This shaft links motor, brake and gear cam in a robot joint at up to 3,030 rpm and 2.2 N m, while a 22 mm tube stands almost still inside it. From its front end it meets a seal lip for 26 mm at 0 to 3 mm, the cam (29 mm bore with two flats 27.56 mm apart) at 6 to 17, a 30 mm seal at 33 to 37, 30 × 42 × 7 bearings at 38 and 75, a rotor with 36 mm bore at 50 to 70, a brake hub with the cam's bore and flats at 86.8 to 92.8, and an encoder hub of 29 mm bore, locked by a set screw, that stops on its rear end at 102.8. The cam pushes with 125 N along the axis, grease lies at the front and must stay there, and 1,500 are needed a year.

Torque hardly loads it: counted as a 27.5 × 23 mm tube at the flats, 2.2 N m makes about 1 MPa. Wear decides. Two seal lips rub on it and two hubs push on flats, so I choose 42CrMo4, turned, hardened and then ground. Grinding all seats after the quench removes the bow that hardening leaves.

The 23 mm bore clears the tube by 0.5 mm all round. Diameters rise toward the rotor seat from both ends, so each part slides on from its own side. Shoulders of 32.4 mm stop both bearings. The rotor seat is 35.94 mm, leaving 0.06 mm for adhesive, with a rim behind it as a stop.

The cam sits between a shoulder and a circlip groove, which take its thrust. Flats 27.5 mm apart drive it, and a second pair drives the brake hub and gives the encoder hub's set screw a seat. The 1.45 mm nose wall carries only a lip.

The model, in CadQuery:

```python
"""Large rotor shaft. Its front end lies at z = 13, so a place counted from that end is 13 more in z."""

import math
import cadquery as cq

SLIP = 0.03
BOND = 0.06
LEAD_IN = 0.5
PRESS = 0.02
BEARING_PRESS = 0.01
SPRING_H = 1.5
SHAFT_SEAL_H = 4
CARRIER_H = 9
HUB_LIP = 0.8
TAIL_BEARING_W = 4
TRACK_GAP = 1.4
BRAKE_HUB_H = 6


class Size:
    """The sizes of one joint. z runs along the shaft, from front to rear."""

    def __init__(self, gear_z, gear_len, wave_h, flange_t, stator_h, stack, rotor_bore, wall_z,
                 nose_d, clip_t, shaft_d, bearing_w, flats, tube_d, brake_h):
        self.gear_z = gear_z
        self.wave_h = wave_h
        self.stack = stack
        self.rotor_bore = rotor_bore
        self.wall_z = wall_z
        self.nose_d = nose_d
        self.shaft_d = shaft_d
        self.bearing_w = bearing_w
        self.flats = flats
        self.tube_d = tube_d
        self.gear_end = self.gear_z + gear_len
        self.wave_z = self.gear_z + 3
        self.groove_z = self.wave_z - clip_t - 0.1
        self.groove_d = self.flats - 0.1
        self.inner_seal_z = self.gear_z - SHAFT_SEAL_H
        self.shaft_z = self.inner_seal_z + 1
        self.floor = self.gear_end + flange_t
        self.stator_z = self.floor + 2
        self.stack_z = self.stator_z + (stator_h - self.stack) / 2
        self.brake_z = self.wall_z + self.bearing_w + 2 * SPRING_H
        self.brake_hub_z = self.brake_z + 1.8
        self.carrier_z = self.brake_z + brake_h
        self.tail_d = self.shaft_d - 1
        self.encoder_z = self.carrier_z + CARRIER_H
        self.track_z = self.encoder_z - TRACK_GAP
        self.shaft_end = self.track_z - TAIL_BEARING_W - HUB_LIP


LARGE = Size(
    gear_z=16, gear_len=37, wave_h=11,
    flange_t=5, stator_h=26, stack=18, rotor_bore=36, wall_z=88,
    nose_d=26, clip_t=1.5,
    shaft_d=30, bearing_w=7, flats=27.5, tube_d=22, brake_h=15,
)


def chamfered(points):
    """An outline of (r, z) in which each corner (r, z, c) is broken by c."""
    outline = []
    for k, point in enumerate(points):
        if len(point) == 2:
            outline.append(point)
            continue
        for other in (points[k - 1], points[(k + 1) % len(points)]):
            share = point[2] / math.dist(point[:2], other[:2])
            outline.append(tuple(a + (b - a) * share for a, b in zip(point[:2], other)))
    return outline


def journals(s):
    """Diameter, start and end of the seats that are ground in one holding: of inner seal, cam, shaft seal, front bearing, rotor, rear bearing, brake hub and encoder hub."""
    nose_end, cam_end, front, rear, hub_end = s.gear_z + 0.4, s.wave_z + s.wave_h, s.floor - s.bearing_w, s.wall_z + s.bearing_w + 0.5, s.brake_hub_z + BRAKE_HUB_H + 1
    return [(s.nose_d - 0.1, s.shaft_z, nose_end), (s.tail_d + BEARING_PRESS, nose_end, cam_end), (s.shaft_d - SLIP, cam_end, front), (s.shaft_d + BEARING_PRESS, front, s.floor),
            (s.rotor_bore - BOND, s.floor, s.stack_z + s.stack + 1), (s.shaft_d + BEARING_PRESS, s.wall_z, rear), (s.tail_d + PRESS, rear, hub_end), (s.tail_d - PRESS, hub_end, s.shaft_end)]


def shaft_flats(s):
    """Start and end of the ground flats that drive the cam, and of those that drive the brake hub and seat the encoder hub's set screw."""
    return (s.shaft_z, s.wave_z + s.wave_h), (s.brake_hub_z, s.shaft_end)


def rotor_shaft_profile(s):
    (nose, nose_end), (cam, cam_end), (track, track_end), (front, _), (seat, collar), (rear, rear_end), (hub, hub_end), (tail, _) = ((d / 2, end) for d, _, end in journals(s))
    bore, shoulder, rim, edge = s.tube_d / 2 + 0.5, s.shaft_d / 2 + 1.2, seat + 1, 0.1
    return [(bore, s.shaft_z, 0.2), (nose, s.shaft_z, LEAD_IN), (nose, nose_end), (cam, nose_end, edge), (cam, cam_end), (track, cam_end, edge), (track, track_end - 1), (front, track_end),
            (front, s.floor), (shoulder, s.floor), (shoulder, s.floor + 1), (seat, s.floor + 3), (seat, collar), (rim, collar), (rim, collar + 1.5), (shoulder, collar + 4),
            (shoulder, s.wall_z), (rear, s.wall_z), (rear, rear_end, edge), (hub, rear_end), (hub, hub_end - 1), (tail, hub_end), (tail, s.shaft_end, 0.1), (bore, s.shaft_end, 0.3)]


s = LARGE

shaft = cq.Workplane("XZ").polyline(chamfered(rotor_shaft_profile(s))).close().revolve(360, (0, 0, 0), (0, 1, 0))

groove = (
    cq.Workplane("XY", origin=(0, 0, s.groove_z))
    .circle(s.shaft_d / 2)
    .circle(s.groove_d / 2)
    .extrude(s.wave_z - s.groove_z)
)
shaft = shaft.cut(groove)

for start, end in shaft_flats(s):
    flats = (
        cq.Workplane("XY", origin=(0, 0, start))
        .pushPoints([(s.flats / 2 + 2, 0), (-s.flats / 2 - 2, 0)])
        .rect(4, s.tail_d)
        .extrude(end - start)
    )
    shaft = shaft.cut(flats)

result = shaft
```
